We need 400 small vacuum nozzles a year, used either bare or with a push-on rubber cup. From its seating face the nozzle screws backwards into a steel sleeve 11 mm across, which has a 5.5 mm seal bore 1.8 mm deep, then 6.9 mm of M5 thread, then a 3.2 mm bore. A 4 × 1 mm O-ring seals in the seal bore. Only a 2.5 mm hexagon key through that rear bore can turn the nozzle, to 1 N m. The cup snaps behind a 4 mm button on a 3 mm neck, 1 mm long, and rests on a cone that widens to 8 mm within 2 mm behind the neck. Bare, the tip must hold 5 g at -0.85 bar with 12 m/s² of upward acceleration, with a factor of two.

Bare holding sets the mouth. The part needs 0.005 × 21.8 = 0.11 N, so 0.22 N with the factor. A 2.6 mm countersunk mouth gives 0.085 × 5.3 = 0.45 N and still leaves a flat rim on the 4 mm button.

The nozzle is turned from stainless 303: a 10.5 mm barrel, 8 mm long, then the cone, neck and button for the cup. The air bore is 2 mm through the barrel but 1.6 mm at the tip, which keeps a 0.7 mm wall in the 3 mm neck.

The M5 stud is 7.5 mm long. Its first 1.5 mm is relieved to 4 mm, which ends the thread cleanly and also forms the O-ring's groove.

The key comes from behind, so the stud's end is broached with a hexagon 2.55 mm across flats and 3.8 mm deep. The pilot hole goes 0.7 mm deeper to take the chips. The barrel then needs no flats.

The part in build123d (millimetres):

```python
"""Nozzle."""

import math
from build123d import *

LEAD_IN = 0.3  # chamfer on the barrel's rear edge and the button's front edge; the stud's end has twice as much
DRILL_POINT = 140
NOZZLE_RING_D = 4
GROOVE_W = 1.5
STUD = 5
STUD_L = 7.5
BARREL_D, BARREL_L, CONE_L = 10.5, 8, 3
NIPPLE_D, NIPPLE_L, BUTTON_D, BUTTON_L = 3, 1, 4, 1.5  # takes a push-on cup
NOZZLE_BORE, NOZZLE_BORE_L, TIP_MOUTH, BARREL_BORE = 1.6, 5.5, 2.6, 2  # at the tip, and behind it
HEX_SOCKET, HEX_SOCKET_L = 2.55, 3.8  # in the stud's end, for the ISO 2936 key of 2.5, as in an M5 set screw
HEX_PILOT_L, HEX_LEAD_IN = 4.5, 0.2  # drilled as wide as the flats, with room for the broach's chips
NOZZLE_L = BARREL_L + CONE_L + NIPPLE_L + BUTTON_L
HANGING = (Align.CENTER, Align.CENTER, Align.MAX)


def point_length(d):
    return d / 2 / math.tan(math.radians(DRILL_POINT / 2))


def half_section(points):
    """A closed (radius, z) outline to revolve about Z."""
    with BuildSketch(Plane.XZ) as section:
        with BuildLine():
            Polyline(*points, close=True)
        make_face()
    return section.sketch


def bore(*steps, lead_in=LEAD_IN, blind=True):
    """The room of a stepped hole that runs down from z = 0; each step is (diameter, depth)."""
    mouth = steps[0][0] / 2
    points, top = [(0, 0)] + [(mouth + lead_in, 0)] * bool(lead_in), lead_in
    for (d, depth), (next_d, _) in zip(steps, [*steps[1:], (0, 0)]):
        points += [(d / 2, -top), (d / 2, -depth)]
        top = depth + point_length(d - next_d) * bool(blind or next_d)
    with BuildPart() as room:
        revolve(half_section([*points, (0, -top)]), Axis.Z)
    return room.part


def facing(origin, normal):
    return Plane(origin, z_dir=normal).location


def nozzle_outside():
    """(radius, z) from the shoulder on the sleeve to the tip."""
    barrel, neck, button = BARREL_D / 2, NIPPLE_D / 2, BUTTON_D / 2
    return [(barrel - LEAD_IN, 0), (barrel, LEAD_IN), (barrel, BARREL_L), (neck, BARREL_L + CONE_L), (neck, NOZZLE_L - BUTTON_L),
            (button, NOZZLE_L - BUTTON_L), (button, NOZZLE_L - LEAD_IN), (button - LEAD_IN, NOZZLE_L)]


with BuildPart() as nozzle:
    revolve(half_section([(0, 0), *nozzle_outside(), (0, NOZZLE_L)]), Axis.Z)
    # M5 stud, whose relief is the O-ring's groove
    Cylinder(NOZZLE_RING_D / 2, GROOVE_W, align=HANGING)
    with Locations((0, 0, -GROOVE_W)):
        Cylinder(STUD / 2, STUD_L - GROOVE_W, align=HANGING)
    chamfer(nozzle.faces().sort_by(Axis.Z)[0].edges(), 2 * LEAD_IN)
    # Vacuum bore, countersunk at the tip; in the stud's end it is broached for the key
    with Locations(facing((0, 0, -STUD_L), (0, 0, -1))):
        add(bore((HEX_SOCKET, HEX_PILOT_L), (BARREL_BORE, STUD_L + NOZZLE_L - NOZZLE_BORE_L), lead_in=HEX_LEAD_IN), mode=Mode.SUBTRACT)
    with Locations((0, 0, NOZZLE_L)):
        CounterSinkHole(NOZZLE_BORE / 2, TIP_MOUTH / 2, NOZZLE_BORE_L, counter_sink_angle=90)
    with BuildSketch(Plane.XY.offset(-STUD_L)):
        RegularPolygon(HEX_SOCKET / 2, 6, major_radius=False)
    extrude(amount=HEX_SOCKET_L, mode=Mode.SUBTRACT)

result = nozzle.part
```
